Please design the tilting axle that carries an airship's two propeller units, one each side of its gondola. All positions are measured along the axle from its middle, on both sides.

- 38 to 42 mm: ball bearing, 12.7 mm bore. The axle is pushed through both bearings from one side.
- 47.2 mm: a hub, held by a 3 mm spring pin from above.
- 261 mm: guard support, M3 screw from above.
- 362 mm: motor mount, M3 screw running fore and aft. The mount's socket ends at 375 mm.
- 400 mm: propeller axis, with 11 N of thrust at right angles to the pins.

A 40 N push on a guard can act in any direction at 400 mm, on top of 3.3 N of dead weight. Motor leads are tied along the outside. It is used indoors and should look dark. Two a year, each as light as is sensible.

Bending at the inner pins decides the section. I take 6061-T6 tube, 12.7 mm outside with a 1.3 mm wall. The diameter is a stock one, and metal lets pins and screws bear directly in drilled holes.

Stock tube will not pass a 12.7 mm bearing, so it is ground to 12.65 mm and then anodised black. It is sawn to 750 mm, which reaches the bottom of both sockets.

Thrust gives 11 × 353 mm / 118 mm³ = 33 MPa. The pin holes lie on the neutral axis for that load, so they cost almost nothing. A push in line with the pins does meet the holes: 43.3 × 353 / 79 = 194 MPa, still under the yield of about 276. The edge of the hole sees more, which a ductile metal evens out in a rare push.

The six cross holes are drilled in a jig, 3 mm for the pins and 3.2 mm for the screws. The outermost pair is turned 90° from the rest, to suit the mounts' fore-and-aft screws.

The part in OpenSCAD (millimetres):

```openscad
// Cross tube.

$fn = 96;

CHEEK = 4;
CHEEK_Y = 37;
CLEAR_M3 = 3.2;
TUBE_STOCK = 12.7;
TUBE_WALL = 1.3;
TUBE_D = 12.65;
TUBE_HALF = 375;
BEARING_LIP = 0.8;
END_PLAY = 0.4;
HUB_Y = CHEEK_Y + CHEEK + BEARING_LIP + END_PLAY;
PIN_D = 3;
PIN_AT = 5;
NACELLE_Y = 400;
CLIP_SCREW = 139;
SOCKET_SCREW = 38;
BOTH = [-1, 1];
TUBE_HOLES = [  // y, d, turn
    [HUB_Y + PIN_AT, PIN_D, 0],
    [NACELLE_Y - CLIP_SCREW, CLEAR_M3, 0],
    [NACELLE_Y - SOCKET_SCREW, CLEAR_M3, 90]
];
eps = 1;

module tube() {
    difference() {
        rotate([90, 0, 0])
            linear_extrude(2 * TUBE_HALF, center = true)
                difference() {
                    circle(d = TUBE_D);
                    circle(r = TUBE_STOCK / 2 - TUBE_WALL);
                }
        for (hole = TUBE_HOLES, s = BOTH)
            translate([0, s * hole[0], 0])
                rotate([0, hole[2], 0])
                    cylinder(d = hole[1], h = TUBE_D + 2 * eps, center = true);
    }
}

tube();
```
